- The thumb presses this button to work a pipette's plunger, and can also turn it to set the volume.
- Datum: the end of the plunger rod, at its lowest position.
- Rod: stainless, 2.5 mm across, with two flats 1.8 mm apart over its last 8 mm.
- Handle below: a dish round a 7.7 mm hole. Its surface is at z = -8.2 at the hole, z = -7.6 at 7 mm radius and about z = -6 at its edge, 9 mm from the axis.
- A separate cap closes the top and rests on the rod's end. It is 17.8 mm across, with its lower edge at z = -2.3. A snap bead, 18.5 mm across, is 0.8 to 1 mm above that edge.
- Loads: 35 N down; up to 48 N mm of turning, by estimate.
- For calibration the user pulls the button off by hand and presses it on again; 55 N is the most that should take.
- Ethanol, and autoclaving at 121 °C.
- 5,000 a year.

The button must turn the rod firmly yet come off by hand. One long tight socket would do the first but not the second, so the two jobs are split. Over 5.5 mm the socket has 0.05 mm of play and two flats, which turn the rod. Only the last 2.5 mm is tight, by 0.1 mm on the rod's round sides. The pull-off force is to be tested, also after autoclaving.

PVDF is chosen because it is stiffer than PP at 121 °C and should keep more of that grip. The part is moulded, and a stepped pin forms the socket.

The socket runs right through a 5 mm hub, so the cap rests on the rod's end and passes the thumb's 35 N straight into it.

The button is 21 mm across, a broad rest for the thumb. Its underside is a cone that sinks into the handle's dish, with about 1 mm left at full travel. A flat underside would need a longer rod and a taller pipette. A groove inside the rim takes the cap's bead.

The part in CadQuery (millimetres):

```python
"""Push button. Its long socket turns the rod by the flats; only a short land is tight, so that it pulls off for the calibration key.

Here z = 0 is the button's lower end, 8 mm below the brief's datum; the rod's end is at z = 8.
"""

import cadquery as cq

DRAFT = 0.6
ROD_D = 2.5
ROD_GRIP = 8
ROD_FLATS = 1.8
BUTTON_D, BUTTON_H, BUTTON_CONE, CAP_D = 21, 7.7, 4, 17.8
BUTTON_HUB, BUTTON_BOSS, BUTTON_LAND, BUTTON_PRESS, CAP_SEAT, CAP_BEAD = 3, 5, 2.5, 0.1, 5.7, 0.35


def flatted(d, across, height):
    """A round with two flats."""
    flats = cq.Workplane("XY").rect(d + 1, across).extrude(height)
    return cq.Workplane("XY").circle(d / 2).extrude(height).intersect(flats)


rim, lip = BUTTON_D / 2, CAP_D / 2
button = (
    cq.Workplane("XZ")
    .polyline([
        (0, 0), (2.8, 0), (3.4, 0.9), (rim, BUTTON_CONE), (rim - 0.1, BUTTON_H), (lip, BUTTON_H), (lip, CAP_SEAT + 1 + CAP_BEAD),
        (lip + CAP_BEAD, CAP_SEAT + 1), (lip + CAP_BEAD, CAP_SEAT), (lip - 1.2, CAP_SEAT), (3.4, BUTTON_HUB), (0, BUTTON_HUB),
    ])
    .close()
    .revolve(360, (0, 0, 0), (0, 1, 0))
    .edges("%CIRCLE")
    .filter(lambda e: e.radius() > rim - 0.5)
    .fillet(0.7)
)
boss = (
    cq.Workplane("XY")
    .workplane(offset=BUTTON_HUB)
    .circle(BUTTON_BOSS / 2)
    .extrude(ROD_GRIP - BUTTON_HUB, taper=DRAFT)
)

result = (
    button.union(boss)
    .cut(flatted(ROD_D + 0.05, ROD_FLATS + 0.05, ROD_GRIP - BUTTON_LAND))
    .cut(flatted(ROD_D - BUTTON_PRESS, ROD_FLATS, ROD_GRIP))
)
```
